- Job: a dark front panel in the white body of a serving robot. It looks black until the red lamps behind it light up.
- Position is from the floor, with y rearward from the drive axle.
- It fills an opening 204 mm wide with 18 mm lower corners, from z = 639 to z = 923, where a second black panel follows on.
- The opening is in a nylon wall 4 mm thick that may swell by 0.8 %. Its skin passes (y, z) = (−172, 640), (−167, 760) and (−161, 880).
- The lamp board faces forward at y = −152, z = 662 to 706, x = ±60.
- A sealed M8 panel socket for the tray's sensors sits on the centre line at z = 823.
- Exposed to splashes and a damp cloth; the plug is seldom pulled.
- Needed: 120 a year.

The lamps settle the material: smoked acrylic looks black over a dark inside and still passes red light. It is vacuum formed with a 2 mm wall, since the face is gently curved in both directions.

The panel sits behind the opening, lapping it by 12 mm at both sides and by at least 14 mm below. Its face is 2 mm behind the nylon wall, which leaves room for an elastic bead that seals out splashes at both sides and below, and follows the swelling. At the lamps its back is then at about y = −162, some 10 mm in front of the board, so the light can spread.

Over most of its height the skin leans back by less than 3 degrees. If the panel left its tool straight up, it would drag. It leaves 28 degrees forward of upright instead, and its upper and lower edges are trimmed along that direction.

At the upper edge there is no nylon wall for a bead to seal against. The second panel follows at a gap of 0.3 mm, which slopes down inward and can open by some 2 mm more as the nylon swells (0.8 % of about 280 mm between the panels' middles), so splashes would run in above the lamps. A black rubber strip, 260 × 30 × 1 mm, closes this seam from behind. Once both panels are in place, it is bonded to each over 10 mm, with the 10 mm between left free to stretch. The seam falls towards both sides, so water caught in it would run out at the side edges of the panels, which are 228 mm wide. The strip therefore goes on for 16 mm past each of these edges, bedded on the nylon wall in the bead's adhesive, which also closes the end of the seam.

One 8.2 mm hole, square to the face, takes the socket.

CAD program (CadQuery, mm):

```python
"""Belly inset."""

import math
import cadquery as cq

SHELL = 4
PANEL = 2
BEAD = 2
LAP = 12
TORSO_BACK, TORSO_HALF, TORSO_FLARE, TORSO_CROWN = 160, 162, 1.8, 5
TORSO_EDGE, RIM_EDGE = (68, 62, 50), 46  # how far the round flanks reach in x, y and z, and in y at the fuller corners of the rim
TORSO_SIDE = [(-179, 400), (-177, 522), (-172, 640), (-167, 760), (-161, 880), (-152, 950), (-143, 1005), (-135, 1042), (-120, 1066), (-90, 1083),
              (-45, 1098), (10, 1110), (70, 1119), (112, 1125), (132, 1131), (147, 1134), (157, 1128), (TORSO_BACK, 1114)]  # y, z from the belly over the top, to the raised rim behind the neck
BAND_HALF = 102
BAND_Z = 639
BAND_SEAM = 923
CHEST_PULL = 28  # the band's panels leave their tools this far forward of upright
TRAY_SOCKET = 0.25
TRAY_SOCKET_HOLE = 8.2
SHOULDER = cq.Vector(217, 5, 1021)


def sind(a):
    return math.sin(math.radians(a))


def cosd(a):
    return math.cos(math.radians(a))


def tand(a):
    return math.tan(math.radians(a))


def make_torso_profile():
    points = [cq.Vector(0, y, z) for y, z in TORSO_SIDE]
    front = cq.Edge.makeSpline(points, tangents=[points[1] - points[0], cq.Vector(0, 0, -1)])
    back = cq.Edge.makeLine(points[-1], cq.Vector(0, TORSO_BACK, TORSO_SIDE[0][1]))
    return cq.Wire.assembleEdges([front, back])


torso_profile = make_torso_profile()


def torso_point(along, across, wall=0):
    """A point of the torso, along its side profile (0 to 1) and across it (to 1 the front, to 2 the round flank), a wall under the skin."""
    def skin(s, t):
        p, flank = torso_profile.positionAt(min(max(s, 0), 1)), 90 * max(abs(t) - 1, 0)
        flat, inset, low = 1 - TORSO_EDGE[0] / TORSO_HALF, 1 - cosd(flank), TORSO_SIDE[0][1]
        share = flat * min(abs(t), 1) + (1 - flat) * sind(flank)
        height = (p.z - low) / (TORSO_SIDE[-1][1] - low)
        reach = TORSO_EDGE[1] + (RIM_EDGE - TORSO_EDGE[1]) * height ** 8 * max(p.y / TORSO_BACK, 0) ** 2
        y = p.y * (1 - inset * reach / TORSO_BACK) + TORSO_CROWN * share ** 2 * (TORSO_BACK - p.y) / (2 * TORSO_BACK)
        z = p.z - inset * TORSO_EDGE[2] * height
        return cq.Vector(math.copysign(share, t) * (TORSO_HALF + (SHOULDER.z - z) * tand(TORSO_FLARE)), y, z)
    if abs(across) == 2:
        normal = cq.Vector(math.copysign(cosd(TORSO_FLARE), across), 0, sind(TORSO_FLARE))
    else:
        normal = (skin(along, across + 0.001) - skin(along, across - 0.001)).cross(skin(along + 0.0001, across) - skin(along - 0.0001, across)).normalized()
    return skin(along, across) - normal * wall


def torso(wall=0):
    """The torso, lofted from flank to flank, or what lies a wall inside it."""
    along = [v / 1000 for v in (0, 60, 120, 180, 240, 290, 330, 355, 370, 380, 390, 400, 415, 435, 460, 485, 510, 530, 542, 550, 557, 564, 571, 578, 585, 593, 605, 625, 660, 720, 800, 900, 1000)]
    half = [0.25, 0.5, 0.7, 0.82, 0.91, 0.97, 1.03, 1.1, 1.2, 1.32, 1.45, 1.6, 1.75, 1.88, 2]
    sections = []
    for across in [-t for t in half[::-1]] + [0] + half:
        points = [torso_point(s, across, wall) for s in along]
        sections.append(cq.Wire.assembleEdges([cq.Edge.makeSpline(points, parameters=along), cq.Edge.makeLine(points[-1], points[0])]))
    return cq.Workplane(obj=cq.Solid.makeLoft(sections))


def tray_socket():
    """On the belly inset's outer face: z points outward."""
    face = torso_point(TRAY_SOCKET, 0, SHELL + BEAD)
    return cq.Plane(origin=face, xDir=(1, 0, 0), normal=torso_point(TRAY_SOCKET, 0) - face)


def band_cut(y, z):
    """The band's two panels are trimmed along the way they leave their tools: a line in y and z, from before the belly to behind its skin."""
    return [(v, z - (v - y) / tand(CHEST_PULL)) for v in (-200, -120)]


# a rubber strip behind the upper edge seals the seam
outline = band_cut(-168, BAND_Z - LAP) + band_cut(-150, BAND_SEAM)[::-1]
panel = cq.Workplane("YZ").polyline(outline).close().extrude(BAND_HALF + LAP, both=True)
hole = cq.Workplane(tray_socket()).workplane(offset=1).circle(TRAY_SOCKET_HOLE / 2).extrude(-2 * PANEL)

result = (
    torso(SHELL + BEAD)
    .intersect(panel)
    .cut(torso(SHELL + BEAD + PANEL))
    .cut(hole)
)
```
